This shell closes the front of a prosthetic knee, and the wearer kneels on it with up to 1,226 N. It rides on two links and must come off for service. Datum: their lower pivot, x forward, z up with the knee bent 60 degrees; the axes swing with the links, and the upper pivot is at (-6.9, 65.1).

The links are 5.5 mm thick, 13 mm wide at the waist and 50.2 mm over their outer faces. Each outer face has a central recess of 38 x 7 x 1.3 mm. Between them a head 38 mm wide swings, reaching 39.2 mm from the upper pivot. At 60 degrees a fixed shin cover ends at z -33.5 in front; behind, it rises to z 4.5 round a hollow of 20.5 mm radius about (-11, -9.5).

With the knee straight, a socket fitting leans 29 degrees forward. Along that lean its base lies 14 mm ahead of the upper pivot and 10 mm above it. It needs a cone of 24.5 mm radius 4.5 mm below its base, widening to 31.5 mm at 10.5 mm above.

Stay within 70 mm of width. Yearly need: 300.

Kneeling decides the inside. A plain shell would bend inward onto the moving head, so the load has to reach the links. The wall is 2.6 mm, and thicker in front. Two ribs run round the arch. The broad one, 20 mm wide and centred 45 mm above the lower pivot, backs the place where the wearer kneels. Upright ribs ahead of the links pass the force into them.

Such ribs and hollows would need a costly mould with slides. At 300 a year I print the cover in PA12 powder, which is also tough enough to snap.

Two barbs, 1.2 mm high, drop 1.1 mm into the links' recesses. They are ramped at the back, where the links enter, so the cover pushes on from the front. Their fronts are square: for service, spread the rear edges until the barbs' fronts have risen a little over 1.1 mm a side, for which the edges themselves must move further, then draw the cover forward. It is 60 mm wide. The rim's inner edge is bevelled to the socket fitting's cone.

With all the weight on one knee the margin is small, so a kneeling test comes first.

CAD program (build123d, mm):

```python
"""Upper cover, with the knee bent 60 degrees. Its origin is the lower pivot B, which the sizes below put at (34, 367).
A is the upper pivot; D and C are the lower and upper pivots of a second link behind."""

import math
from bisect import bisect
from itertools import accumulate
from build123d import *

B, D = (34, 367), (-10, 356)
FRONT_LINK, REAR_LINK = 65.5, 62.5  # from B to A, and from D to C
HEAD_C = (-22, -4)  # C from A, with the knee straight
LEVER, LEVER_ANGLE = 24, 16  # E from D, on the rear link; the cover doesn't use it
FLEXION = 60
THRUST_T = 0.5
END_PLAY = 0.1
FORK_OUT = 19
LINK_IN, LINK_T = FORK_OUT + THRUST_T + END_PLAY, 5.5
LINK_EYE, LINK_WAIST, LINK_WAIST_R = 8.5, 13, 100
RECESS_L = 38
RECESS_W = 7
HEAD_AXIS = 14
HEAD_TOP = 10
COVER_RIM = 1.5
LOWER_FRONT_Z = 333.5
HEEL_GAP = 1.2
UPPER_ROWS = [(331, 16, 26.5, 27, 2.8, 0), (341, 21, 35, 27.5, 2.9, 0), (350, 26, 43.5, 28.5, 2.9, 0), (362, 27, 51.5, 28.5, 2.8, 0), (377, 27, 60, 29, 2.6, 1),
              (393, 27, 67, 29.5, 2.4, 2), (410, 27, 72, 30, 2.3, 2), (425, 27, 73.5, 30, 2.3, 0.6), (446, 27, 72, 29.5, 2.3, 0.6)]
UPPER_BACK, UPPER_EAR_R, UPPER_WALL = -20, 10.5, 2.6
UPPER_HEEL, UPPER_RIM, UPPER_WAIST = (28.5, 353.5, 16), (71, 464, -39), (-70, 396, -90)  # x, z, radius
DIMPLE_D, DIMPLE_Y = 6, 29.3
BARB, COVER_GAP, PAD_LEAD_IN, KNEEL_RIB, KNEEL_RIB_SPAN = 1.1, 0.1, 1, 7, (13, 58)
ARCH_RIBS = [(384, 3, 6, 8), (412, 20, 3.5, 7)]  # z, width, thickness at the sides and in front
RIM_BEVEL = [(24.5, -4.5), (31.5, 10.5)]  # radius and height from the socket fitting's base, with the knee straight


def sin(angle):
    return math.sin(math.radians(angle))


def cos(angle):
    return math.cos(math.radians(angle))


def step(point, length, angle):
    return point[0] + length * cos(angle), point[1] + length * sin(angle)


def heading(a, b):
    return math.degrees(math.atan2(b[1] - a[1], b[0] - a[0]))


def turned(point, angle, origin=(0, 0)):
    """A point of a link whose frame stands at origin, leaning back by angle."""
    return step(step(origin, point[0], angle), point[1], angle + 90)


def linkage(flexion):
    """Pivots A, C and E at that knee angle."""
    arm = turned(HEAD_C, flexion)
    centre = (D[0] - arm[0], D[1] - arm[1])
    span = math.dist(B, centre)
    a = step(B, FRONT_LINK, heading(B, centre) - math.degrees(math.acos((FRONT_LINK**2 + span**2 - REAR_LINK**2) / (2 * FRONT_LINK * span))))
    c = turned(HEAD_C, flexion, a)
    return a, c, step(D, LEVER, heading(D, c) - 90 + LEVER_ANGLE)


def tangent(a, b):
    """The straight from circle a to circle b, each (x, z, radius), going round anticlockwise; a hollow has a negative radius."""
    out = heading(a, b) - math.degrees(math.acos((a[2] - b[2]) / math.dist(a[:2], b[:2])))
    return step(a, a[2], out), step(b, b[2], out)


A, C, E = linkage(FLEXION)


def place(point, lean=0, y=0):
    return Pos(point[0], y, point[1]) * Rot(0, -lean, 0)


def across(point, y):
    """On a pivot at y, with z pointing outward."""
    return Pos(point[0], y, point[1]) * Rot(-math.copysign(90, y), 0, 0)


UP = (Align.CENTER, Align.CENTER, Align.MIN)
SIDES = (-1, 1)


def outline(points, plane=Plane.XZ):
    """A face through points; a third number is the radius of the arc that ends there, positive anticlockwise."""
    with BuildSketch(plane) as sketch:
        with BuildLine():
            for a, b in zip(points, [*points[1:], points[0]]):
                if len(b) > 2:
                    RadiusArc(a[:2], b[:2], -b[2])
                else:
                    Line(a[:2], b)
        make_face()
    return sketch.sketch


def wrap(circles, plane=Plane.XZ):
    """The face inside a belt laid anticlockwise round circles (x, z, radius)."""
    straights = [tangent(a, b) for a, b in zip(circles, [*circles[1:], circles[0]])]
    with BuildSketch(plane) as sketch:
        with BuildLine():
            for k, (leave, reach) in enumerate(straights):
                before, arrive = straights[k - 1]
                if circles[k][2]:
                    TangentArc(arrive, leave, tangent=Vector(arrive) - Vector(before))
                Line(leave, reach)
        make_face()
    return sketch.sketch


def section(plane, u0, mid, u1, v0, v1, n_back=2, n_front=2, crease=90, flat=1):
    """An oval from u0 to u1, and v0 to v1 wide at mid. n: 2 an ellipse, 3 full. Ahead of the crease angle its front is flattened."""
    def power(value, n):
        return math.copysign(round(abs(value), 12) ** (2 / n), value)

    edge = power(cos(crease), n_front)

    def spot(angle):
        n = n_front if cos(angle) > 0 else n_back
        u = power(cos(angle), n)
        u = (min(u, edge) + flat * max(u - edge, 0)) / (edge + flat * (1 - edge)) * (u1 - mid) if u > 0 else u * (mid - u0)
        return Vector(mid + u, (v0 + v1) / 2 + (v1 - v0) / 2 * power(sin(angle), n))

    arcs = []
    for start, end in ((-crease, crease), (crease, 360 - crease)):
        fine = [spot(start + (end - start) * k / 400) for k in range(401)]
        run = [0, *accumulate((b - a).length for a, b in zip(fine, fine[1:]))]
        marks = [(bisect(run, s := run[-1] * k / 12) - 1, s) for k in range(1, 12)]
        points = [fine[0], *(fine[i] + (fine[i + 1] - fine[i]) * ((s - run[i]) / (run[i + 1] - run[i])) for i, s in marks), fine[-1]]
        ways = [way.normalized() * (run[-1] / 12) for way in (spot(start + 0.001) - fine[0], fine[-1] - spot(end - 0.001))]
        arcs.append(Edge.make_spline(points, ways, parameters=list(range(13)), scale=False))
    return plane * Face(Wire(arcs))


def even(rows, count=20, crowd=1):
    """Rows at even steps, on curves that pass through the given ones and never overshoot them; crowd over 1 sets them closer at a round start."""
    steps = [math.hypot(b[0] - a[0], max(abs(v - u) for u, v in zip(a[1:], b[1:]))) for a, b in zip(rows, rows[1:])]
    rates = [[(v - u) / h for u, v in zip(a, b)] for a, b, h in zip(rows, rows[1:], steps)]
    slopes = [rates[0], *([2 * p * q / (p + q) if p * q > 0 else 0 for p, q in zip(a, b)] for a, b in zip(rates, rates[1:])), rates[-1]]
    out = []
    for i in range(count):
        s, k = (i / (count - 1)) ** crowd * sum(steps), 0
        while k < len(steps) - 1 and s > steps[k]:
            s, k = s - steps[k], k + 1
        t, h = s / steps[k], steps[k]
        out.append([(1 + 2 * t) * (1 - t) ** 2 * a + t * (1 - t) ** 2 * h * p + t * t * (3 - 2 * t) * b + t * t * (t - 1) * h * q
                    for a, b, p, q in zip(rows[k], rows[k + 1], slopes[k], slopes[k + 1])])
    return out


def turned_about(x, profile):
    """A solid of that profile round an upright axis at x."""
    with BuildPart() as solid:
        revolve(Pos(x, 0, 0) * outline([(0, profile[0][1]), *profile, (0, profile[-1][1])]), Axis((x, 0, 0), (0, 0, 1)))
    return solid.part


def front_link_outline(play=0, plane=Plane.XY):
    eye, waist = LINK_EYE + play, LINK_WAIST / 2 + LINK_WAIST_R
    hollows = [(waist, FRONT_LINK * share, play - LINK_WAIST_R) for share in (1 / 3, 2 / 3)]
    return wrap([(0, 0, eye), *hollows, (0, FRONT_LINK, eye), *((-x, y, r) for x, y, r in hollows[::-1])], plane)


def trimmed(skin, side_view):
    """A cover's outside, cut to its side view and rounded along that rim."""
    bottom = skin.vertices().sort_by(Axis.Z)[0].Z
    with BuildPart() as cover:
        add(skin)
        extrude(wrap(side_view), 40, both=True, mode=Mode.INTERSECT)
        cuts = [face for face in cover.faces() if face.geom_type != GeomType.BSPLINE and face.center().Z > bottom + 1]
        fillet([edge for edge in cover.edges() if sum(edge in face.edges() for face in cuts) == 1], COVER_RIM)
    return cover.part


def upper_skin(wall=0, front_wall=0, lowest=0):
    rows = even(UPPER_ROWS)
    slopes = [heading((a[0], a[2]), (b[0], b[2])) for a, b in zip(rows, rows[1:])]
    with BuildPart() as skin:
        loft([section(Plane((-B[0], 0, z - B[1])), UPPER_BACK + wall, mid, front - (front_wall and front_wall + more) / cos(slope), wall - half, half - wall, 3, n)
              for (z, mid, front, half, n, more), slope in zip(rows, [*slopes, slopes[-1]]) if z > lowest])
    return skin.part


def link_places(origin):
    """Both front links, each with its outer face up."""
    return [place(origin, heading(B, A) - 90) * Rot(0, 0, turn) * across((0, 0), -LINK_IN) for turn in (0, 180)]


ear = (A[0] - B[0], A[1] - B[1])
chin_z = LOWER_FRONT_Z + HEEL_GAP
side_view = [(x - B[0], z - B[1], r) for x, z, r in [UPPER_HEEL, (31, chin_z, 0), (87, chin_z, 0), (87, 424, 0), UPPER_RIM, (A[0] - 1.5, A[1] - 0.5, UPPER_EAR_R), UPPER_WAIST]]
with BuildPart() as pad:
    Box(LINK_WAIST - 2, RECESS_L + 2, 5, align=UP)
    chamfer(pad.edges().filter_by(Axis.Y).group_by(Axis.Z)[0], PAD_LEAD_IN)
with BuildPart() as room:
    add(upper_skin(UPPER_WALL, UPPER_WALL))
    for z, width, *walls in ARCH_RIBS:  # ribs round the arch, the broad one where the wearer kneels
        with Locations((LINK_WAIST / 2 + ear[0] * (z - B[1]) / ear[1], 0, z - B[1])):
            Box(60, 70, width, align=(Align.MIN, Align.CENTER, Align.CENTER), mode=Mode.SUBTRACT)
        add(upper_skin(*walls, lowest=z - width / 2 - 10))
    for link, back in zip(link_places((0, 0)), SIDES):  # pads beside the links, and ribs ahead of them that take a kneeling load
        with Locations(link * Pos(-back * (LINK_WAIST / 2 + 2), sum(KNEEL_RIB_SPAN) / 2, 1)):
            Box(KNEEL_RIB, KNEEL_RIB_SPAN[1] - KNEEL_RIB_SPAN[0], 2 * LINK_T, align=UP, mode=Mode.SUBTRACT)
        with Locations(link * Pos(0, FRONT_LINK / 2, LINK_T + COVER_GAP)):
            add(pad.part, mode=Mode.SUBTRACT)
with BuildPart() as cover:
    add(trimmed(upper_skin(), side_view))
    add(room.part, mode=Mode.SUBTRACT)
    for link, back in zip(link_places((0, 0)), SIDES):
        extrude(front_link_outline(COVER_GAP, Plane(link)), LINK_T + COVER_GAP, mode=Mode.SUBTRACT)
        with BuildPart(mode=Mode.PRIVATE) as barb:  # ramped toward the back, where the link enters
            with BuildSketch():
                SlotOverall(RECESS_L - 2 * COVER_GAP, RECESS_W - 2 * COVER_GAP, rotation=90)
            extrude(amount=-BARB - COVER_GAP)
            extrude(outline([(back * RECESS_W / 2, 0), (back * RECESS_W / 2, -2), (-back * RECESS_W / 2, -2)]), RECESS_L, both=True, mode=Mode.SUBTRACT)
        add(link * Pos(0, FRONT_LINK / 2, LINK_T + COVER_GAP) * barb.part)
    with Locations(place(ear, heading(B, A) - heading(B, linkage(0)[0])) * Pos(0, 0, HEAD_TOP)):  # bevels the rim's inner edge to the socket fitting's cone, with the knee straight
        add(turned_about(HEAD_AXIS, RIM_BEVEL), mode=Mode.SUBTRACT)
    with Locations(*(across(ear, side * DIMPLE_Y) for side in SIDES)):
        Cylinder(DIMPLE_D / 2, 3, align=UP, mode=Mode.SUBTRACT)

result = cover.part
```
